Along the front edge of a mower deck, a rubber skirt and its clamping strip need a firm seat for five M8 bolts, at 110 mm pitch about the middle and 10.5 mm below the underside of the 3 mm steel deck sheet. The seat fits between two steel walls whose inner faces are 464 mm apart, and the bolts reach 8 mm behind the skirt's back face. A snag can pull the deck's front edge with 580 N fore and aft; the place is wet and full of clippings, and 200 are needed a year.

A 3 mm sheet holds little more than two turns of M8 thread, so the seat is a bar of 8 mm S235. That gives one diameter of thread, all that the bolts can reach.

The bar is 464 mm long and fills the gap between the walls. It is 23 mm deep, which leaves 12.5 mm from the bolts' centres to its lower edge.

On its own it would be weak sideways: 580 N × 464 / 4 = 67 N m on 23 x 8 mm is 274 MPa, above the steel's yield. It is therefore welded to the deck sheet, which carries that pull in its own plane, and the bar in turn stiffens the sheet's free edge. The outline is laser-cut, and the five holes are drilled in a jig and tapped through.

The part in FreeCAD (millimetres):

```python
"""Long bar, drawn lying flat: x runs along it from its middle, and y is the height above the skirt's lower edge, with the deck sheet's underside at y = 115. The skirt lies against the face at z = 8."""

import FreeCAD as App
import Part
from FreeCAD import Vector


def tapped(at, along, d, depth):
    """A tapped through hole, cut at the thread's full diameter."""
    start = at - along * 0.5
    return Part.makeCylinder(d / 2, depth + 1, start, along)


DECK_TOP = 118
SHEET = 3
BAR = 8
UNDER = DECK_TOP - SHEET
NOSE_X = 235
LONG_BOLTS = [(110 * k, DECK_TOP - 13.5) for k in range(-2, 3)]
LONG_BAR_LOW = 92
DOWN = Vector(0, 0, -1)

LONG_BAR_HOLES = [tapped(Vector(x, z, BAR), DOWN, 8, BAR) for x, z in LONG_BOLTS]

width = 2 * (NOSE_X - SHEET)
plate = Part.makeBox(width, UNDER - LONG_BAR_LOW, BAR, Vector(-width / 2, LONG_BAR_LOW, 0))

result = plate.cut(LONG_BAR_HOLES)
Part.show(result)
```
